You're designing the outermost electrode of a fixed set of eleven nested cylinders in a vacuum capacitor. It faces a moving cylinder of 46.3 mm outside diameter, which slides in and out of it without touching.

Heights are from the end plate that carries the set. A hub of 7.97 mm diameter stands on the plate and centres all eleven. The next electrode, 44.6 mm across, rests flat inside yours. All rims must end level at 17.42 mm. The eleven floors with their filler, 0.02 mm under each, may build up 2.5 mm at most. Around the lower part of yours there is a 50.4 mm copper bore at the same voltage, and above 9.5 mm a ceramic one of 52 mm.

The test voltage is 10.5 kV, and the moving cylinder may run 0.10 mm off centre. Keep the field between the two walls below 20 kV/mm. The set is furnace brazed and carries RF at 13.56 MHz. 3,000 a year.

The field sets the bore. At 47.6 mm the gap is 0.65 mm, or 0.55 when the moving cylinder is 0.10 off centre, and 10.5 / 0.55 = 19 kV/mm.

Eleven floors in 2.5 mm allow 0.2 mm sheet: 11 × 0.22 = 2.42 mm with filler. That is also enough for the current, which runs in a skin of about 18 µm. So the part is a cup deep-drawn from oxygen-free copper, 48 mm outside. The draw is mild, from a blank of about 75 mm.

The inner corner radius is 0.9 mm. It suits the draw and leaves a flat floor of 45.8 mm, on which the 44.6 mm neighbour can lie. An 8 mm hole fits the hub with 0.03 mm of play. Standing on 0.02 mm of filler, the cup is 17.40 mm high. The rim is skimmed and polished, since a burr would start an arc.

The part in OpenSCAD (millimetres):

```openscad
// Fixed cup 1.

$fn = 360;

CUP_COUNT = 11;  // in each set
CUP_D = 48;
CUP_WALL = 0.2;
CUP_R = 0.9;
GAP = 0.65;  // 16 kV/mm at the 10.5 kV test, and 19 with the cups 0.1 off centre
OVERLAP = 13.8;  // at full mesh: 27 pF a mm and 28 pF at rims and hubs give 400 pF
END_GAP = 1.2;
FILLER = 0.02;  // braze foil under each floor
HUB_D = 8;
FLOOR_PITCH = CUP_WALL + FILLER;
STACK_H = CUP_COUNT * FLOOR_PITCH;
RIM_H = STACK_H + END_GAP + OVERLAP;
ARC_STEPS = 24;  // facets in each corner of the profile

// How far a cup's floor lies off its plate.
function cup_rise(n) = n * FLOOR_PITCH - CUP_WALL;

// Diameter and height; cup 1 is the outermost, and all rims stand level.
function fixed_cup_size(n) =
    [CUP_D - 4 * (n - 1) * (CUP_WALL + GAP), RIM_H - cup_rise(n)];

// Points from angle a0 to a1 on a circle of radius r about c.
function arc(c, r, a0, a1) =
    [for (i = [0 : ARC_STEPS])
        let (a = a0 + (a1 - a0) * i / ARC_STEPS)
        c + r * [cos(a), sin(a)]];

module drawn_cup(d, height, wall, inner_r, hole = 0) {
    outer_r = inner_r + wall;
    corner = [d / 2 - outer_r, outer_r];  // both corner radii share this centre

    rotate_extrude()
        polygon(concat(
            [[hole / 2, 0]],
            arc(corner, outer_r, -90, 0),
            [[d / 2, height], [d / 2 - wall, height]],
            arc(corner, inner_r, 0, -90),
            [[hole / 2, wall]]
        ));
}

n = 1;
size = fixed_cup_size(n);

drawn_cup(size[0], size[1], CUP_WALL, CUP_R, HUB_D);
```
